Eight leads rise through a robot's hollow turning axis, and a clip must hold them there so that their twist never reaches the plugs. Take x and y from that axis and heights from the seat, in mm. The clip grips a 34 bundle centred on the axis; its flat back lies at x = 18 and its M5 screw at y = 25, height 27.5. The seat is a recess 3 deep, spanning y = 44.6 to 75.4 and running from an open edge at x = 15.5 to a wall at x = 48.4, with M5 threads at x = 39, y = 53 and 67. A fixed boss of 43 radius stands 15 high round the axis, and a liner of 36 radius inside it reaches 18. Allow for a hand pull of 100 N along the bundle during fitting. Yearly need: 1,200.

The bracket has to stand outside the boss and reach in over the liner. One piece of 4 mm S235 does it: a foot, one bend, and an upright with an arm. It is laser-cut, bent, tapped and zinc-plated.

The upright starts at y = 45, which clears the boss. The arm is 15 high with its lower edge at height 20, 2 above the liner, and reaches to y = 16, past the clip's screw. That screw goes into an M5 thread in the 4 mm plate, so no nut is needed over the open bore. The foot is 30 wide and fits the recess with 0.4 a side. The grip of its two screws takes the harness's twist; if they slip, the recess stops the foot within about 2 degrees.

A pull of 100 N, 45 from the arm's root, gives 100 × 45 / 150 mm³ = 30 MPa in bending, with about as much shear from torsion. That is low for this steel.

CAD program (CadQuery, mm):

```python
"""Harness bracket. x and y are taken from the turning axis; the seat lies at z = 241, so a height above the seat is z - 241."""

import cadquery as cq

CLEAR = {3: 3.4, 4: 4.5, 5: 5.5, 6: 6.6, 8: 9, 10: 11, 16: 18}
J1_CLIP = {"bundle": 34, "band": 15, "thickness": 1, "offset": 25}  # offset: of the screw from the bundle
HARNESS_SEAT_Z = 241
HARNESS_BRACKET_T, HARNESS_BRACKET_R, HARNESS_BRACKET_X = 4, 4, J1_CLIP["bundle"] / 2 + J1_CLIP["thickness"]
HARNESS_FOOT_X = 48
HARNESS_FOOT_Y = (45, 75)
HARNESS_SCREWS = [(39, 60 + 14 / 2), (39, 60 - 14 / 2)]
HARNESS_ARM_Y, HARNESS_ARM_Z, HARNESS_CORNER = 16, (261, 276), 4
TURRET_CLIP_AT = (J1_CLIP["offset"], sum(HARNESS_ARM_Z) / 2)


def harness_bracket_outline(foot):
    """The upright and its arm, across X, from this height upward."""
    (near, far), (under, top) = HARNESS_FOOT_Y, HARNESS_ARM_Z
    return [(near, foot), (far, foot), (far, top), (HARNESS_ARM_Y, top), (HARNESS_ARM_Y, under), (near, under)]


heel, top = (HARNESS_BRACKET_X, HARNESS_SEAT_Z), HARNESS_ARM_Z[1]
throat = (heel[0] + HARNESS_BRACKET_T, heel[1] + HARNESS_BRACKET_T)
middle = HARNESS_FOOT_Y[1] / 2

upright = (
    cq.Workplane("YZ")
    .polyline(harness_bracket_outline(0))
    .close()
    .extrude(HARNESS_FOOT_X)
    .edges("|X")
    .fillet(HARNESS_CORNER)
)
screw_holes = (
    cq.Workplane("XY", origin=(0, 0, heel[1]))
    .pushPoints(HARNESS_SCREWS)
    .circle(CLEAR[5] / 2)
    .extrude(HARNESS_BRACKET_T)
)
clip_hole = (
    cq.Workplane("YZ", origin=(heel[0], 0, 0))
    .moveTo(*TURRET_CLIP_AT)
    .circle(5 / 2)
    .extrude(HARNESS_BRACKET_T)
)

bracket = (
    cq.Workplane("XZ")
    .polyline([heel, (HARNESS_FOOT_X, heel[1]), (HARNESS_FOOT_X, throat[1]), throat, (throat[0], top), (heel[0], top)])
    .close()
    .extrude(-HARNESS_FOOT_Y[1])
    .edges(cq.selectors.NearestToPointSelector((heel[0], middle, heel[1])))
    .fillet(HARNESS_BRACKET_R + HARNESS_BRACKET_T)
    .edges(cq.selectors.NearestToPointSelector((throat[0], middle, throat[1])))
    .fillet(HARNESS_BRACKET_R)
    .intersect(upright)
    .edges("|Z and >X")
    .fillet(HARNESS_CORNER)
    .cut(screw_holes)
    .cut(clip_hole)
)

result = bracket
```
